Design the seal between a sheet steel lid and the painted, unmachined wall of a cast connector box. The joint must meet IP54 and survive repeated opening.

- Lid: 88 x 124 mm, corners rounded by 4 mm.
- Opening in the wall, on the same centre: 64 x 84 mm, corners rounded by 12 mm. It must stay clear for a hand.
- Four M6 screws at (±29, ±52) mm from that centre. Each carries a steel ring, 10 mm across and 3.5 mm high, which stops the lid 3.5 mm from the wall.
- The wall may be uneven by a few tenths of a millimetre.
- The seal must come away with the lid and not be lost.
- 800 a year, two on each robot.

An as-cast wall asks for a soft seal that follows it, so I take closed-cell foam, which does not soak up water. It is 5 mm thick. Screwed down to the 3.5 mm rings it is squeezed by 1.5 mm, or 30%, several times the wall's unevenness.

The outline follows the lid and the inside follows the opening. This leaves a band 12 mm wide at the sides and 20 mm above and below. Four 10 mm holes take the steel rings, so that these stand on the wall and not on the foam. Each hole keeps nearly 7 mm of foam toward the opening and 5 mm toward the outer edge, so the seal is unbroken on both sides of the screw.

The foam is self-adhesive and sticks to the lid. Laser cutting makes outline, window and holes in one pass, without a die.

The part in CadQuery (millimetres):

```python
"""Side gasket."""

import cadquery as cq

GASKET_T, LIMITER_D = 5, 10  # foam under the covers of the box, squeezed 30% down to steel rings on the screws
SIDE_COVER = (88, 124)
SIDE_WINDOW = (64, 84)
SCREW_X, SCREW_Y = 29, 52  # side cover screws, from the middle


def oblong(length, width, radius, thickness):
    return (
        cq.Workplane("XY")
        .box(length, width, thickness, centered=(True, True, False))
        .edges("|Z")
        .fillet(radius)
    )


def make_side_gasket():
    return (
        oblong(*SIDE_COVER, 4, GASKET_T)
        .cut(oblong(*SIDE_WINDOW, 12, GASKET_T))
        .faces(">Z")
        .workplane(origin=(0, 0, GASKET_T))
        .rarray(2 * SCREW_X, 2 * SCREW_Y, 2, 2)
        .hole(LIMITER_D)
    )


result = make_side_gasket()
```
